We need the housing over the base of a benchtop dispensing robot. Datum: bench level, middle of the footprint, y to the rear. The bar frame inside has side bars with their outer faces at x ±210 and their top at z 96.9; the cross bars between them, x ±196, reach z 107.1. A slide bed on it tops out at z 115.1, x -60 to 72. Stay within x ±213, where column pads stand, and below z 120, where the table's carrier passes. The floor's underside is at z 17. A front wall is welded in at y -207; the rear, y 250, stays open for the electronics.

These pass through: pad bosses on both sides, 16 wide, z 24 to 95, at y 150 and 230; cables at the left, y 187 to 207, z 50 to 84; rail and belt, x -23.5 to 57.2, y -189 to 236; a sensor, x -56 to -42, y 192 to 229. M4 screws clamp it to the bed at x ±53, y -198 and 244.5, under two supports, 123 wide and 11 deep, that hold the slide's cover and the table's end bumpers. Apart from the bumpers' blows, which pass through there into the bed, it carries no machine load. 400 a year.

The housing has to drop over a finished frame and carry nothing beyond the bumpers' blows, which only cross the sheet where it is clamped, so it is a plain channel, open below and at both ends. Between frame and pads there are 3 mm a side. Steel of 1.9 mm takes most of that and leaves 0.6 to the frame and 0.5 to the pads.

It is 425 mm wide and 457 long, and its top rests on the bed, at z 117 outside. The shoulders are rolled to 20 mm outside. Inside, the curve starts at z 97.0, just above the side bars' top edge, and the cross bars' corners stay 7 mm inside it, so the bars don't foul it.

The side slots clear the bosses by 0.6 mm all round, which lets the columns clamp on bare metal instead of on painted sheet. One large opening serves rail and belt, and a small one the sensor. At 400 a year the blank is laser-cut. DC01 rolls and welds easily, and the white powder coat goes on after the front wall is welded in.

The part in build123d (millimetres):

```python
"""Base shell."""

from collections import namedtuple
from functools import cache
from build123d import *

UP = (0, 0, 1)
RIGHT = (1, 0, 0)
BACK = (0, 1, 0)
SIDES = (-1, 1)
PITCH = {3: 0.5, 4: 0.7, 5: 0.8, 6: 1.0}
CLEARANCE = {3: 3.4, 4: 4.5, 5: 5.5, 6: 6.6}
COUNTERBORE = {3: 6.2, 4: 7.8, 5: 9.5, 6: 11}
DRILL_POINT = 0.3  # of the diameter
LEAD_IN = 0.3
Bore = namedtuple("Bore", "kind d depth blind head sink", defaults=(False, 0, 0))
Opening = namedtuple("Opening", "u v w h r")


def clear(m, depth, sink=0):
    """A clearance hole for a metric screw, counterbored sink deep."""
    return Bore("drill", CLEARANCE[m], depth, False, COUNTERBORE[m] if sink else 0, sink)


def pilot(bore):
    """Diameter and depth of the drill that goes before a tap or reamer."""
    if bore.kind == "tap":
        return round(bore.d - PITCH[bore.d], 1), bore.depth + 2 * PITCH[bore.d]
    return round(bore.d - 0.2, 1), bore.depth + 0.5


def between(u0, u1, v0, v1, r):
    return Opening((u0 + u1) / 2, (v0 + v1) / 2, u1 - u0, v1 - v0, r)


def moved(points, way, by):
    return [tuple(a + by * b for a, b in zip(p, way)) for p in points]


def spots(points, facing, lift=0):
    """Places on a face that looks along facing, lift above it."""
    return [Plane(p, z_dir=facing).location for p in moved(points, facing, lift)]


BASE_W, BASE_FRONT, BASE_BACK, BASE_UNDER, BASE_TOP = 425, -207, 250, 17, 117
SHELL_T, SHOULDER_R = 1.9, 20
INNER_W, DECK = BASE_W - 2 * SHELL_T, BASE_TOP - SHELL_T
COLUMN_Y = 190
FOOT_ROW = 40
LOWER_CABLE_WAY = between(187, 207, 50, 84, 5)  # from the base into the left column
PAD_BOSS_W, PAD_BOSS_Z, PAD_PLAY = 16, (24, 95), 0.6
PAD_BOSSES = [between(s * FOOT_ROW - PAD_BOSS_W / 2, s * FOOT_ROW + PAD_BOSS_W / 2, *PAD_BOSS_Z, 0) for s in SIDES]
SHELL_SLOTS = [Opening(COLUMN_Y + u, v, w + 2 * PAD_PLAY, h + 2 * PAD_PLAY, 1) for u, v, w, h, _ in PAD_BOSSES]
SHELL_OPENINGS = [between(-26, 62, -191, 238, 4), between(-57, -41, 190, 231, 2)]  # for rail and belt, and for the sensor
SUPPORT_Y = (-198, 244.5)
SUPPORT_SCREW_X = 53
SUPPORT_SCREWS = [(s * SUPPORT_SCREW_X, y, DECK) for s in SIDES for y in SUPPORT_Y]
SHELL_HOLES = [(moved(SUPPORT_SCREWS, UP, SHELL_T), UP, clear(4, SHELL_T))]


def prism(sketch, axis, start, end, mode=Mode.ADD):
    """Extrudes a sketch along x (drawn in y, z), along y (in x, z) or along z (in x, y)."""
    plane, way = {"x": (Plane.YZ.offset(start), RIGHT), "y": (Plane.XZ.offset(-start), BACK), "z": (Plane.XY.offset(start), UP)}[axis]
    extrude(plane * sketch, amount=end - start, dir=way, mode=mode)


def outline(*corners):
    with BuildSketch() as sketch:
        Polygon(*corners, align=None)
    return sketch.sketch


def turned(*profile, mode=Mode.ADD):
    """Revolves corners (radius, z) about z."""
    revolve(Plane.XZ * outline(*profile), axis=Axis.Z, mode=mode)


def shapes(*openings):
    """Circles, slots and rounded rectangles."""
    with BuildSketch() as sketch:
        for u, v, w, h, r in openings:
            with Locations((u, v)):
                if w == h == 2 * r:
                    Circle(r)
                elif min(w, h) == 2 * r:
                    SlotOverall(max(w, h), 2 * r, rotation=0 if w > h else 90)
                else:
                    RectangleRounded(w, h, r)
    return sketch.sketch


def arch(width, bottom, top, radius):
    with BuildSketch() as sketch:
        with Locations((0, (bottom + top) / 2)):
            Rectangle(width, top - bottom)
        fillet(sketch.vertices().group_by(Axis.Y)[-1], radius)
    return sketch.sketch


@cache
def cutter(bore):
    """The room of one hole, from z = 0 down."""
    r, bottom = bore.d / 2, -bore.depth
    if bore.sink:
        mouth = [(bore.head / 2, 0), (bore.head / 2, -bore.sink), (r, -bore.sink)]
    elif bore.head:
        mouth = [(bore.head / 2, 0), (r, r - bore.head / 2)]
    else:
        mouth = [(r + LEAD_IN, 0), (r, -LEAD_IN)] if bore.kind == "ream" else [(r, 0)]
    floor = [(0, bottom)]
    if bore.blind:
        d, depth = pilot(bore)
        floor = [(d / 2, bottom), (d / 2, -depth), (0, -depth - DRILL_POINT * d)]
    with BuildPart() as room:
        turned((0, 0), *mouth, (r, bottom), *floor)
    return room.part


def drill(table):
    """Cuts a hole table: rows of points, the way their face looks, and the bore."""
    for points, facing, bore in table:
        room = cutter(bore)
        with Locations(*spots(points, facing)):
            add(room, mode=Mode.SUBTRACT)


with BuildPart() as shell:
    prism(arch(BASE_W, BASE_UNDER, BASE_TOP, SHOULDER_R), "y", BASE_FRONT, BASE_BACK)
    prism(arch(INNER_W, BASE_UNDER, DECK, SHOULDER_R - SHELL_T), "y", BASE_FRONT, BASE_BACK, Mode.SUBTRACT)
    prism(shapes(*SHELL_OPENINGS), "z", DECK, BASE_TOP, Mode.SUBTRACT)
    prism(shapes(LOWER_CABLE_WAY), "x", -BASE_W / 2, -INNER_W / 2, Mode.SUBTRACT)
    prism(shapes(*SHELL_SLOTS), "x", -BASE_W / 2, BASE_W / 2, Mode.SUBTRACT)
    drill(SHELL_HOLES)

result = shell.part
```
